- Two of these span a control cabinet, one high and one low, and hold its upright mounting plate.
- Cabinet side walls: 2 mm sheet, 796 mm apart inside.
- Mounting plate: 5 mm thick, fixed by M6 x 12 screws from the front. The holes are 640 mm apart across the cabinet and 800 mm in height.
- Plate, drives and wiring weigh about 400 N together.
- Fitters lean on the plate; allow 200 N backward on each carrier.
- The screws must go in without a nut: the fitter works from the front, and once the plate is in, its back can be reached only through the service panel in the cabinet's rear.
- 80 a year.

No hand behind the plate to hold a nut means a thread in the carrier itself. At 6 mm thickness an M6 screw gets one full diameter of thread, and an M6 x 12 through the 5 mm plate just comes out at the back. Cabinet sheet of 2 mm would give it only two turns.

So the carrier is a plain strip, 796 x 40 x 6 mm, laser-cut from S235, with two M6 threads 320 mm from its middle. It stands on edge and is welded to both walls before coating; the threads are masked.

The screws are 78 mm from the walls, so the span hardly bends. Weight gives 100 x 78 / 1,600 = 5 MPa. A fitter's 200 N works on the thin direction: 100 x 78 / 204 = 38 MPa at the threaded hole, still far below yield.

The part in FreeCAD (millimetres):

```python
"""Chassis carrier."""

import FreeCAD as App
import Part
from FreeCAD import Vector

CABINET = Vector(800, 520, 1320)
SKIN = 2
INSIDE = CABINET.x - 2 * SKIN
CARRIER = Vector(INSIDE, 40, 6)
CHASSIS_GRID = (640, 800)
SIDES = (-1, 1)


def holes(points, d, depth):
    """Holes from the underside up."""
    return [Part.makeCylinder(d / 2, depth, Vector(x, y, 0)) for x, y in points]


def flat(size):
    return Part.makeBox(size.x, size.y, size.z, Vector(-size.x / 2, -size.y / 2, 0))


carrier = flat(CARRIER)
carrier = carrier.cut(holes([(s * CHASSIS_GRID[0] / 2, 0) for s in SIDES], 6, CARRIER.z))  # M6

result = carrier
Part.show(result)
```
